A runner's leg and arm are to move together in a shadow theatre. Design the rod between them.

Datum is the pin on the leg, right and up. The pin on the arm is at (38, 49). Each pin carries a brass sleeve 7 mm across, with 3.6 mm of length between washers.

The leg's own pivot has two M5 nuts, 8 mm across flats, reaching into the rod's plane. They start at (-2, 17). As the leg kicks, they circle the datum anticlockwise by about 70° as seen from the rod, always 17 mm away. The rod must clear them throughout.

Normal load is the weight of a 16 g arm. If somebody holds the arm, the rod carries about 130 N from pin to pin. Two a year, indoors.

A straight bar is the obvious shape, but it does not fit. The nuts start 12 mm from the line between the pins and reach 4.6 mm to their corners. A bar with 4 mm of wood round its 7.4 mm holes is 7.7 mm wide on that side, and 7.7 + 4.6 is more than 12.

So the rod is an S. It leaves the leg pin sideways, passes the nuts with more than 3 mm to spare, and curves back to the arm pin.

It is laser-cut from 3 mm plywood, which leaves 0.6 mm of float on the sleeves. The holes have 0.4 mm of play.

The curve costs some strength. At its narrowest bend the rod is about 10 mm wide and runs 5.5 mm off the line of pull. At 130 N that gives about 14 N/mm² in bending and 4 in direct load, 18 N/mm² together, which the plywood should carry.

The part in CadQuery (millimetres):

```python
"""Coupler."""

from math import tan
import cadquery as cq

VENEER = 3
LEG_PIN, ARM_PIN = (181, 866), (219, 915)
RUN = 0.4
LIMB_SLEEVE_D = 7
COUPLER = [(-8, 2), (-3, 8), (9, 10), (15, 19), (17, 35), (24, 50), (35, 57), (44, 55), (46, 46), (39, 41), (31, 41), (27, 33),
           (25, 17), (17, 2), (8, -4), (1, -9), (-7, -6)]


def less(a, b):
    return a[0] - b[0], a[1] - b[1]


def drawn_outline(points, slack=0.7):
    """A freehand outline through these corners: each is rounded by an arc that passes within `slack` of it."""
    corners = [cq.Vector(*p) for p in points]
    arcs = []
    for before, corner, after in zip(corners[-1:] + corners, corners, corners[1:] + corners[:1]):
        come, go = corner - before, after - corner
        turn = come.getAngle(go)
        if turn > 0.02:
            reach = min(0.46 * come.Length, 0.46 * go.Length, slack / tan(turn / 4))
            come, go = come.normalized(), go.normalized()
            arcs.append((corner - come * reach, corner + (go - come).normalized() * (reach * tan(turn / 4)), corner + go * reach))
    outline = cq.Workplane("XY").moveTo(arcs[-1][2].x, arcs[-1][2].y)
    for start, middle, end in arcs:
        outline = outline.lineTo(start.x, start.y).threePointArc((middle.x, middle.y), (end.x, end.y))
    return outline.close()


result = (
    drawn_outline(COUPLER, slack=1.5)
    .extrude(VENEER)
    .faces(">Z")
    .workplane(origin=(0, 0, 0))
    .pushPoints([(0, 0), less(ARM_PIN, LEG_PIN)])
    .hole(LIMB_SLEEVE_D + RUN)
)
```
